A quadcopter motor's rotor hangs on this shaft, which also holds the propeller. Heights are from the motor's mounting face. It runs in two bearings of 5 mm bore, at 3 to 8 and 24 to 29. A rubber ring of 1 mm cord lies on the upper bearing and must be squeezed by a fifth to preload the pair; an M2.5 screw with a washer closes the lower end against the lower bearing. The rotor's cap has a 6 mm bore from 32 to 36.5 and is pressed on from above. On it sits the propeller hub, 9 mm high with a 5.03 mm bore, under an M5 nut 4.7 mm high. Thrust reaches 40 N upward, and crashes bend the shaft. It works in dust, and 800 are needed a year.

Crashes and bearing fits ask for a hard, accurate shaft. It is turned from 420 stainless, hardened and tempered, then ground on the journal and the press seat.

The journal is 4.99 mm, so it slides into the bearings. A 7.6 mm collar begins at 29.8, 0.8 mm above the upper bearing, which squeezes the 1 mm rubber ring by a fifth. The collar ends at 32 and carries the cap. A 0.5 mm radius eases the corner under the collar, close to the upper bearing, where a side blow bends the shaft most.

Above, a 6.03 mm seat grips the cap's bore by 0.03 mm. The shaft then drops to 5 mm for propeller and nut and ends at 51, 0.8 mm above the nut.

The lower end has an M2.5 hole threaded 7 mm deep. Around it 14.7 mm² of steel remains, so 40 N gives under 3 MPa.

CAD program (CadQuery, mm):

```python
"""Motor shaft."""

import cadquery as cq

SHAFT_D = 5
SHAFT_TOP = 51
COLUMN_TOP = 29
LOW_BEARING_Z = 3
O_RING_GAP = 0.8
SHAFT_LOW, COLLAR_Z = LOW_BEARING_Z, COLUMN_TOP + O_RING_GAP
CAP_CEILING = 32
HUB_BORE, HUB_PRESS, HUB_SEAT_TOP, COLLAR_D, COLLAR_FILLET, JOURNAL_D = 6, 0.03, 36.2, 7.6, 0.5, 4.99
RETAINER_D = 2.5
RETAINER_DEPTH = 7
RETAINER_DRILL = 2.05
RETAINER_DRILL_DEPTH = 8.5
LEAD_IN = 0.3

r, journal, seat, c = SHAFT_D / 2, JOURNAL_D / 2, (HUB_BORE + HUB_PRESS) / 2, LEAD_IN
shaft = (
    cq.Workplane("XZ")
    .moveTo(0, SHAFT_LOW)
    .lineTo(journal - c, SHAFT_LOW)
    .lineTo(journal, SHAFT_LOW + c)
    .lineTo(journal, COLLAR_Z - COLLAR_FILLET)
    .tangentArcPoint((COLLAR_FILLET, COLLAR_FILLET), relative=True)
    .lineTo(COLLAR_D / 2, COLLAR_Z)
    .lineTo(COLLAR_D / 2, CAP_CEILING)
    .lineTo(seat, CAP_CEILING)
    .lineTo(seat, HUB_SEAT_TOP - c)
    .lineTo(seat - c, HUB_SEAT_TOP)
    .lineTo(r, HUB_SEAT_TOP)
    .lineTo(r, SHAFT_TOP - 2 * c)
    .lineTo(r - 2 * c, SHAFT_TOP)
    .lineTo(0, SHAFT_TOP)
    .close()
    .revolve(360, (0, 0), (0, 1))
)

# M2.5
bottom = cq.Workplane("XY", origin=(0, 0, SHAFT_LOW))
shaft = shaft.cut(bottom.circle(RETAINER_D / 2).extrude(RETAINER_DEPTH))
shaft = shaft.cut(bottom.circle(RETAINER_DRILL / 2).extrude(RETAINER_DRILL_DEPTH))

result = shaft
```
